- Output shaft of a small planetary gearbox in a school racer. Datum: the inner face of the output housing; distances run outward.
- Runs in two ball bearings, 12 mm bore and 4 mm wide, at 2.4 to 6.4 and 12 to 16 mm. Their inner rings are pressed on, one from the inner end after the other, and need a positive stop at both ends.
- Driven by a steel hexagon, 4.85 across flats, that reaches in to 4.2 mm. It has its own bearing and must float by about 0.1 mm.
- Drives a removable 5 mm hexagon stub that starts at 4.9 mm. A key for its M3 screw comes in radially at 10.1 mm.
- A plastic gear's hub, 8.8 mm across, bears on the spindle's outer end, clear of the bearing.
- Stall: 1.6 N m, with 74 N radially 10 mm beyond the outer bearing's middle. 304 rpm.
- 3,000 a year.

Both drives are hexagons of nearly one size, so a single bore of 5.05 mm across flats, broached right through, serves both. The 4.85 mm driver floats by 0.1 mm all round and the 5 mm stub fits closely. The price of that float is some play on reversing.

The spindle is turned from free-cutting steel, which suits the groove, the thread and the broach. The journal is ground to 12.01 mm for a light press in the bearings. At the hexagon's corners the wall is 3.1 mm, and 2.8 mm under the groove, ample for 1.6 N m.

A head 13.2 mm across and 0.6 mm thick stops the outer bearing and gives the gear's hub a face beyond it. At the inner end a groove 1.1 mm wide takes a 12 mm circlip for the other bearing, so both can be pressed on from that end. The M3 cross hole lies between the bearings, 9.8 mm from the inner end, and meets a flat of the bore with 3.5 mm of thread.

The model, in CadQuery:

```python
"""Spindle; z points outward from its inner end, which lies 0.3 mm outward of the output housing's inner face."""

from math import sqrt
import cadquery as cq

M3 = 3
SHOULDER_D = 13.2
BEARING_W = 4
JOURNAL_D = 12.01
OUTPUT_BEARINGS = (2.4, 12)  # where they begin in the output housing
SPINDLE_GAP = 0.3
SPINDLE_HEAD_L = 0.6
KEYHOLE_AT = 10.1
SPINDLE_BORE = 5.05
CLIP_AT = 0.9
CLIP_GROOVE_D = 11.5
CLIP_GROOVE_W = 1.1
SPINDLE_JOURNAL = OUTPUT_BEARINGS[1] + BEARING_W - SPINDLE_GAP
SPINDLE_L = SPINDLE_JOURNAL + SPINDLE_HEAD_L
SPINDLE_SCREW_AT = KEYHOLE_AT - SPINDLE_GAP


def turned(*points):
    """A half section (r, z), revolved about z."""
    return cq.Workplane("XZ").polyline(points).close().revolve(360, (0, 0, 0), (0, 1, 0))


def groove(floor_d, start, width):
    return turned((floor_d / 2, start), (floor_d, start), (floor_d, start + width), (floor_d / 2, start + width))


def bore_mouth(across_flats):
    return across_flats / sqrt(3) + 0.15


def hex_bore(across_flats, start, end):
    """The seat for 5 mm hexagon bar, a corner up, with a lead-in at its ends."""
    mouth, throat = bore_mouth(across_flats), across_flats / 2 - 0.1
    bore = (
        cq.Workplane("XY", origin=(0, 0, start))
        .polygon(6, 2 * across_flats / sqrt(3))
        .extrude(end - start)
        .rotate((0, 0, 0), (0, 0, 1), 30)
    )
    for z, way in ((start, 1), (end, -1)):
        inner = z + way * (mouth - throat)
        bore = bore.union(turned((0, z), (mouth, z), (throat, inner), (0, inner)))
    return bore


def spindle_profile():
    """The outside, as (r, z) from the inner end."""
    c = 0.2
    return [(JOURNAL_D / 2 - c, 0), (JOURNAL_D / 2, c), (JOURNAL_D / 2, SPINDLE_JOURNAL), (SHOULDER_D / 2, SPINDLE_JOURNAL),
            (SHOULDER_D / 2, SPINDLE_L - c), (SHOULDER_D / 2 - c, SPINDLE_L)]


screw_hole = cq.Workplane("YZ").center(0, SPINDLE_SCREW_AT).circle(M3 / 2).extrude(SHOULDER_D)

result = (
    turned((0, 0), *spindle_profile(), (0, SPINDLE_L))
    .cut(groove(CLIP_GROOVE_D, CLIP_AT, CLIP_GROOVE_W))
    .cut(hex_bore(SPINDLE_BORE, 0, SPINDLE_L))
    .cut(screw_hole)
)
```
